This part joins a clear dome to the front of an underwater vehicle's plastic pressure tube. Depths are measured from the tube's end.

- Tube: 110 mm outside; mouth 103.6 mm to 7.5 mm deep; seal bore 102 mm from 10 to 24 mm. A 3.4 mm cross hole at top and bottom, 5 mm deep, takes M3 lock screws.
- Dome: flat rim, 102 mm outside and 80 mm inside. Eight M3 screws press it on, on a 110 mm circle at 18 and 65 degrees above and below the horizontal, both sides. They reach 5.5 mm past the rim.
- Frame plates stand 113 mm apart.
- An 83.6 mm spigot slides in from inside, up to 14 mm from the tube's end.
- Water at 0.5 MPa, fresh or salt; up to 0.05 MPa from inside.
- Must come out with hand tools. 300 a year.

Both seals depend on round, smooth seats, so the part is turned from 6061-T6, then drilled, milled and anodised.

The spigot is 101.8 mm across and 22 mm long. Two grooves of 98.2 mm give 2.5 mm O-rings about 23 % squeeze in the 102 mm bore. The dome's face groove is 1.9 mm deep; its 89 mm inner wall backs the ring, because water pushes it inward.

At depth the end load is 0.5 x 8,170 mm² = 4.1 kN. The 6 mm rim passes it to the tube's end, so the lock screws only resist pressure from inside. Their threads lie outboard of the seals and are blind, with 2.8 mm left before the 84 mm bore.

Flats 112.6 mm apart clear the frame. Two 1.5 mm notches behind the rim let a lever overcome the O-rings.

The model, in build123d:

```python
"""Front flange. Sealing flange; z = 0 is the face that the dome seals on."""

import math
from build123d import *

RIM_D, RIM_FLATS = 119, 112.6
RIM_PCD, RIM_ANGLES = 110, (18, 65)
FLANGE_T, FLANGE_BORE = 6, 84
SPIGOT_D, SPIGOT_L, SHOULDER_D, SHOULDER_L = 101.8, 22, 103.4, 7
GROOVE_D, GROOVE_W, GROOVES = 98.2, 3.4, (10.5, 15.5)  # O-rings 96 x 2.5, stretched 2 % and squeezed 23 %
FACE_GROOVE_D, FACE_GROOVE_W, FACE_GROOVE_DEPTH = 89, 3.4, 1.9  # for an O-ring 89 x 2.5
LOCK_AT, LOCK_DEPTH = 5, 5.4  # radial screws outboard of the seals
PRY_W, PRY_DEPTH, PRY_R = 10, 1.5, 57.3  # notches for a lever between rim and tube
CORE = {2: 1.6, 2.5: 2.05, 3: 2.5, 5: 4.2}
DOWN = (Align.CENTER, Align.CENTER, Align.MAX)
SIDES = (1, -1)


def polar(r, angle):
    return r * math.cos(math.radians(angle)), r * math.sin(math.radians(angle))


def half_section(*points):
    """The half section of a round piece through (radius, z) points."""
    with BuildSketch(Plane.XZ) as section:
        with BuildLine():
            Polyline(*points, close=True)
        make_face()
    return section.sketch


RIM_HOLES = [(a * x, b * y) for x, y in (polar(RIM_PCD / 2, angle) for angle in RIM_ANGLES) for a in SIDES for b in SIDES]


def flange_profile():
    """Outside of the flange from the spigot's end to the rim, without the grooves."""
    end, r, shoulder, step = -FLANGE_T - SPIGOT_L, SPIGOT_D / 2, SHOULDER_D / 2, -FLANGE_T - SHOULDER_L
    return [(r - 1, end), (r, end + 1.5), (r, step - 1), (shoulder, step), (shoulder, -FLANGE_T), (RIM_D / 2 - 0.4, -FLANGE_T), (RIM_D / 2, -FLANGE_T + 0.4)]


end, bore = -FLANGE_T - SPIGOT_L, FLANGE_BORE / 2
with BuildPart() as flange:
    revolve(half_section(*flange_profile(), (RIM_D / 2, -0.4), (RIM_D / 2 - 0.4, 0), (bore + 0.5, 0), (bore, -0.5), (bore, end + 0.5), (bore + 0.5, end)), Axis.Z)
    Box(RIM_FLATS, RIM_D + 2, -2 * end + 2, mode=Mode.INTERSECT)
    with BuildSketch(*[Plane.XY.offset(-FLANGE_T - z) for z in GROOVES]):
        Circle(SPIGOT_D / 2 + 1)
        Circle(GROOVE_D / 2, mode=Mode.SUBTRACT)
    extrude(amount=-GROOVE_W, mode=Mode.SUBTRACT)
    with BuildSketch():
        Circle(FACE_GROOVE_D / 2 + FACE_GROOVE_W)
        Circle(FACE_GROOVE_D / 2, mode=Mode.SUBTRACT)
    extrude(amount=-FACE_GROOVE_DEPTH, mode=Mode.SUBTRACT)
    with Locations(*RIM_HOLES):
        Cylinder(1.5, FLANGE_T, align=DOWN, mode=Mode.SUBTRACT)
    with Locations(*[Pos(0, s * SHOULDER_D / 2, -FLANGE_T - LOCK_AT) * Rot(-90 * s, 0, 0) for s in SIDES]):
        Cylinder(1.5, LOCK_DEPTH, align=DOWN, mode=Mode.SUBTRACT)
        Cylinder(CORE[3] / 2, LOCK_DEPTH + 1.5, align=DOWN, mode=Mode.SUBTRACT)
    with BuildSketch(Plane.XY.offset(-FLANGE_T)):
        with PolarLocations(PRY_R + PRY_W / 2, 2, 90):
            SlotCenterToCenter(PRY_W, PRY_W)
    extrude(amount=PRY_DEPTH, mode=Mode.SUBTRACT)

result = flange.part
```
